- The part: the outer ring of a separable tapered roller bearing. It turns with a trailer's hub and passes the wheel load to the rollers.
- Datum: the hub's shoulder, which the ring's back face rests on.
- Hub: seat for 59.131 mm outside diameter, 15 mm deep; shoulder bore 53 mm; fillet 1.27 mm radius.
- Rollers: 21, their outer lines on a 15° cone whose apex is on the axis, 90.9 mm beyond the shoulder. They touch from 0.24 to 10.4 mm into the seat. The inner ring guides them endwise.
- The ring is pressed in alone, and the rollers enter it afterwards along the axis.
- Load: 40 kN radial, up to 9.9 kN on one roller; 13.4 kN thrust against the shoulder.
- Grease, -30 to +100 °C.
- Quantity: 500,000 a year.

Since the inner ring guides the rollers, this ring needs no ribs. Its bore is one 15° cone, from 48.7 mm across at the back to 55.9 mm at the front. The rollers slide straight in, and a grinding wheel passes through just as freely.

Rolling contact under 9.9 kN calls for 100Cr6 at 61 HRC. The ring is hot forged, annealed, turned in two chuckings, hardened, and ground on both faces, the outside and the raceway.

The width is 13.5 mm, which stays inside the 15 mm seat and carries the raceway about 3 mm past the rollers. The wall thins toward the front, where a flat land of 1 mm remains between the 0.4 mm outer round and the 0.2 mm bore chamfer.

At the back a 1.3 mm corner clears the hub's fillet. The flat beside it meets the shoulder over a band 1.8 mm wide, which takes the 13.4 kN of thrust at about 44 MPa.

The part in FreeCAD (millimetres):

```python
"""Cup: the bearing's outer ring, built about z with its front toward +z.

z = 0 is the small face of the inner ring (the cone). The cup's back face, which rests on the hub's shoulder, is at z = 0.889.
"""

from math import radians, sqrt, tan

import FreeCAD as App
import Part
from FreeCAD import Vector

OUTSIDE = 59.131
WIDTH = 15.875
APEX = 90  # ahead of the cone's small face
CUP_ANGLE = 15
CONE_WIDTH = 16.764
CUP_WIDTH = 13.5
CUP_CORNER = 1.3
THIN_CORNER = 0.4
CUP_CHAMFER = 0.2


def cup_radius(z):
    return (APEX + z) * tan(radians(CUP_ANGLE))


def along(start, end, distance):
    """The point at a distance from start on the way to end."""
    return start + (end - start).normalize() * distance


def rounded(before, corner, after, radius):
    """The arc that rounds a square corner."""
    first = along(corner, before, radius)
    last = along(corner, after, radius)
    middle = along(corner, (first + last) * 0.5, radius * (sqrt(2) - 1))
    return Part.Arc(first, middle, last).toShape()


CUP_BACK = CONE_WIDTH - WIDTH
CUP_FRONT = CUP_BACK + CUP_WIDTH
CUP_RACEWAY = [Vector(cup_radius(z), 0, z) for z in (CUP_BACK, CUP_FRONT)]

thick, thin = Vector(OUTSIDE / 2, 0, CUP_BACK), Vector(OUTSIDE / 2, 0, CUP_FRONT)
back, front = CUP_RACEWAY
inside = Part.makePolygon([
    along(thick, back, CUP_CORNER),
    along(back, thick, CUP_CHAMFER),
    along(back, front, CUP_CHAMFER),
    along(front, back, CUP_CHAMFER),
    along(front, thin, CUP_CHAMFER),
    along(thin, front, THIN_CORNER),
])
outside = Part.LineSegment(
    along(thin, thick, THIN_CORNER), along(thick, thin, CUP_CORNER)
).toShape()
section = Part.Face(Part.Wire([
    outside,
    rounded(thin, thick, back, CUP_CORNER),
    *inside.Edges,
    rounded(front, thin, thick, THIN_CORNER),
]))
cup = section.revolve(Vector(0, 0, 0), Vector(0, 0, 1), 360)

result = cup
Part.show(result)
```
